This shaft carries the drive across a pool cleaner to its steering wheel, and its outer bearing is shifted 5 mm sideways to reverse that wheel. From the middle of the joint at its inner end, a socket with six splines (grooves 3 mm wide, 9 mm across the roots and 12 mm across the tips) reaches from -4 to +4 mm, a spherical plain bearing of 12 mm bore and 10 mm width, which tilts with the shaft, is centred at 135 mm, and the wheel's two gears of module 1.25 start at 149 mm and end at a web at 156.6 mm: 122 inward teeth with their axis 70 mm away, or, after the shift, 93 outward teeth with their axis 64.4 mm away, and 16.1 mm between the tips. It turns at 150 rpm in pool water, with fixed ribs 11.1 mm behind its unshifted axis at 109 and 121 mm, takes 0.26 N m and 45 N on the teeth when the wheel jams, and is needed 20,000 times a year.

Shifting one end by 5 mm over 135 mm tilts the shaft by 2.1 degrees. A short splined end allows that: its splines are 7.6 mm long, loose in the socket, and tapered at the tip.

The pinion has ten teeth, which suit the 70 mm distance to the ring: (122 - 10) x 1.25 / 2. It is 15.6 mm across and passes between the two gears.

Glass-filled polypropylene is stiff and takes up almost no water. A solid 11.6 mm bar would sink and warp in the mould, so pockets from both sides leave a 2.2 mm web, two rails and a zigzag of ribs. A jam bends the shaft with 45 N x 17.5 mm = 0.79 N m at the bearing; the lattice just inside it sees about 18 MPa.

It is injection moulded lying in the parting, with end cores for pinion and splines. The bearing seat is 11.85 mm, to slide in, and a collar beside the pinion stops against the bearing.

The model, in build123d:

```python
"""Long shaft, along z from the cleaner's middle. The middle of its inner joint, from which the brief counts, is at z = -29."""

import math
from functools import cache
from build123d import *

DRAFT = 0.6
GAP = 0.2  # between moulded pieces that slide or run
MODULE, PRESSURE, BACKLASH, FACE = 1.25, 20, 0.25, 8
PINION_Z, PINION_SHIFT, PINION_TIP = 10, 0.4, 0.85
RING_TIP = 1.4  # long teeth: the contact ratio is still 1.26 when the steering's play has opened the mesh by 0.75
PINION_R = MODULE * (PINION_Z / 2 + PINION_SHIFT + PINION_TIP)
TRAIN_X = 33  # the floor of the splined socket is at z = -33
SHAFT_D = 12
SEAT_PLAY = 0.15  # moulded shafts and axles slide into their bearings
SHAFT_R, SEAT_R = SHAFT_D / 2 - GAP, (SHAFT_D - SEAT_PLAY) / 2
SPLINES, SPLINE_ROOT, SPLINE_TIP, SPLINE_W = 6, 4.3, 5.8, 2.6
PIVOT_W = 10
STUB_BEARINGS = (-56, -109)  # the second, without its sign, sets where the pockets in the bearing seat end
BALL_X, PIVOT_X = -29, 106  # centres about which the long shaft tilts
MESH_X = 119  # where the wheel pinions begin
LONG_START = GAP - TRAIN_X
BALL_END = 2 * BALL_X - LONG_START
SIDES = (-1, 1)


def path(corners, inset=0.0, closed=True):
    """Edges through corners (u, v) or (u, v, radius), moved to their left by inset."""
    points, count, runs = [Vector(c[0], c[1]) for c in corners], len(corners), []
    for k, point in enumerate(points):
        a, b = (point - points[k - 1]).normalized(), (points[(k + 1) % count] - point).normalized()
        if not closed:
            a, b = (b if k == 0 else a), (a if k == count - 1 else b)
        turn = math.atan2(a.cross(b).Z, a.dot(b))
        point += Vector(-a.Y - b.Y, a.X + b.X) * (inset / (1 + a.dot(b)))
        radius = corners[k][2] - math.copysign(1, turn) * inset if len(corners[k]) > 2 else 0
        if radius < 0.1:
            runs.append([point])
            continue
        reach, rise = radius * math.tan(abs(turn) / 2), radius * (1 / math.cos(turn / 2) - 1)
        runs.append([point - a * reach, point + (b - a).normalized() * rise, point + b * reach])
    edges = []
    for k, run in enumerate(runs):
        if len(run) == 3:
            edges.append(Edge.make_three_point_arc(*run))
        if closed or k < count - 1:
            edges.append(Edge.make_line(run[-1], runs[(k + 1) % count][0]))
    return edges


def face_up(face):
    return face if face.normal_at().Z > 0 else -face


def outline(corners, inset=0.0):
    """A sketch with rounded corners. They run anticlockwise where it has an inset."""
    return face_up(Face(Wire(path(corners, inset))))


def half_section(corners):
    """A sketch (radius, z) to revolve about z."""
    return Plane.XZ * outline(corners)


def box_corners(x0, x1, y0, y1, *radius):
    return [(x0, y0, *radius), (x1, y0, *radius), (x1, y1, *radius), (x0, y1, *radius)]


def polar(radius, degrees):
    return (radius * math.cos(math.radians(degrees)), radius * math.sin(math.radians(degrees)))


def gear(teeth, shift=0.0, tip=1.0, root=1.25, thin=BACKLASH / 2, phase=0.0, blend=0.0):
    """Involute teeth, with roots of radius blend; with phase 0 a tooth points along x, with 0.5 a gap."""
    pitch_r, alpha = MODULE * teeth / 2, math.radians(PRESSURE)
    base_r, tip_r, root_r = pitch_r * math.cos(alpha), pitch_r + MODULE * (shift + tip), pitch_r + MODULE * (shift - root)
    width = MODULE * (math.pi / 2 + 2 * shift * math.tan(alpha)) - thin

    def half(radius):
        roll = math.acos(min(base_r / radius, 1))
        return math.degrees(width / 2 / pitch_r + math.tan(alpha) - alpha - math.tan(roll) + roll)

    foot_r = base_r if base_r > root_r + 0.3 else root_r
    flank, step, edges = (foot_r, (foot_r + tip_r) / 2, tip_r), 360 / teeth, []
    for k in range(teeth):
        mid = step * (k + phase)
        up = [polar(r, mid - half(r)) for r in flank]
        down = [polar(r, mid + half(r)) for r in reversed(flank)]
        gap = [down[-1], polar(root_r, mid + half(root_r)), polar(root_r, mid + step - half(root_r)), polar(foot_r, mid + step - half(foot_r))]
        gap = gap if foot_r > root_r else gap[1:3]
        edges += [Edge.make_three_point_arc(*up), Edge.make_line(up[-1], down[0]), Edge.make_three_point_arc(*down)]
        edges += [Edge.make_line(a, b) for a, b in zip(gap, gap[1:])]
    face = Face(Wire(edges))
    return face.fillet_2d(blend, [v for v in face.vertices() if Vector(v).length < root_r + 0.01]) if blend else face


def pinion(z, root=1.25, blend=0.0):
    return Plane.XY.offset(z) * gear(PINION_Z, PINION_SHIFT, PINION_TIP, root, blend=blend)


def spline(z, play=0.0):
    """Straight-sided splines of the drive shafts."""
    corners, side = [], SPLINE_W / 2 + play
    for k in range(SPLINES):
        for radius, way in ((SPLINE_ROOT, -1), (SPLINE_TIP, -1), (SPLINE_TIP, 1), (SPLINE_ROOT, 1)):
            corners.append(polar(radius + play, 360 * k / SPLINES + way * math.degrees(math.asin(side / (radius + play)))))
    return Plane.XY.offset(z) * outline(corners)


def turned(corners):
    return Solid.revolve(half_section(corners), 360, Axis.Z)


def drafted(corners, z0, z1, inset=0.0, draft=DRAFT):
    """An upright prism that has these corners at z0 and narrows toward z1; a negative draft widens it."""
    lean = abs(z1 - z0) * math.tan(math.radians(draft))
    wide, narrow = (z0, z1) if draft > 0 else (z1, z0)
    face = Plane.XY.offset(wide) * outline(corners, inset + min(lean, 0))
    return Solid.extrude_taper(face if narrow > wide else -face, (0, 0, narrow - wide), abs(draft))


def shaft_pockets(corners, floor=1.1):
    """A pocket on each side of a shaft's middle web, from its corners (x, z)."""
    return [Rot(90, 0, 0) * drafted(corners, side * floor, side * 7, draft=-1) for side in SIDES]


def lattice(z0, z1, bays):
    """Two flats, and triangular pockets in them that leave two rails and a zigzag of ribs."""
    half, reach = (z1 - z0) / bays / 2, 3.7
    pockets = shaft_pockets(box_corners(-SHAFT_D, SHAFT_D, z0 - 0.4, z1 + 0.4), 3.9)
    for k in range(2 * bays + 1):
        z, way = z0 + half * k, 1 if k % 2 else -1
        corners = [(way * reach, z - (half - 2.2) * (k > 0), 0.4), (way * reach, z + (half - 2.2) * (k < 2 * bays), 0.4), (-way * (reach - 1.6), z, 0.4)]
        pockets += shaft_pockets(corners if way > 0 else corners[::-1])
    return pockets


def plain_pockets(*spans):
    return [pocket for span in spans for pocket in shaft_pockets(box_corners(-2.2, 2.2, *span, 0.8))]


def pinion_core():
    return turned([(0, 111), (3, 111), (3.2, MESH_X + FACE), (0, MESH_X + FACE)])


def spline_core(start):
    return turned([(0, start), (1.7, start), (1.6, start + 9), (0, start + 9)])


def shaft_head(neck, collar):
    """Bearing seat, collar and pinion, with a lead-in on the teeth. The shaft floats between this bearing and the wheel's web."""
    end = MESH_X + FACE
    with BuildPart() as head:
        extrude(pinion(MESH_X, RING_TIP + 0.2), FACE)
        revolve(half_section([(0, MESH_X), (PINION_R + 1, MESH_X), (PINION_R + 1, end - 1.8), (PINION_R - 0.8, end), (0, end)]), Axis.Z, mode=Mode.INTERSECT)
        revolve(half_section([(0, neck), (SHAFT_R, neck), (SEAT_R, neck + 1), (SEAT_R, collar), (PINION_R + 0.05, collar), (PINION_R + 0.05, MESH_X), (0, MESH_X)]), Axis.Z)
        add([pinion_core(), *plain_pockets((neck + 1.5, -STUB_BEARINGS[1] - 0.5))], mode=Mode.SUBTRACT)
    return head.part


@cache
def make_long_shaft():
    """Swings about its short, loose splines and drives the steering wheel."""
    neck = PIVOT_X - PIVOT_W / 2 - 2
    with BuildPart() as shaft:
        extrude(spline(LONG_START), BALL_END - LONG_START)
        revolve(half_section([(0, LONG_START), (SPLINE_TIP - 0.9, LONG_START), (SPLINE_TIP + 0.5, BALL_X), (SPLINE_TIP + 0.5, BALL_END), (0, BALL_END)]), Axis.Z, mode=Mode.INTERSECT)
        revolve(half_section([(0, BALL_END), (3.9, BALL_END), (SHAFT_R, BALL_END + 2), (SHAFT_R, neck), (0, neck)]), Axis.Z)
        add([spline_core(LONG_START), *lattice(BALL_END + 3.5, neck - 1, 9)], mode=Mode.SUBTRACT)
        add(shaft_head(neck, PIVOT_X + PIVOT_W / 2))
    return shaft.part


result = make_long_shaft()
```
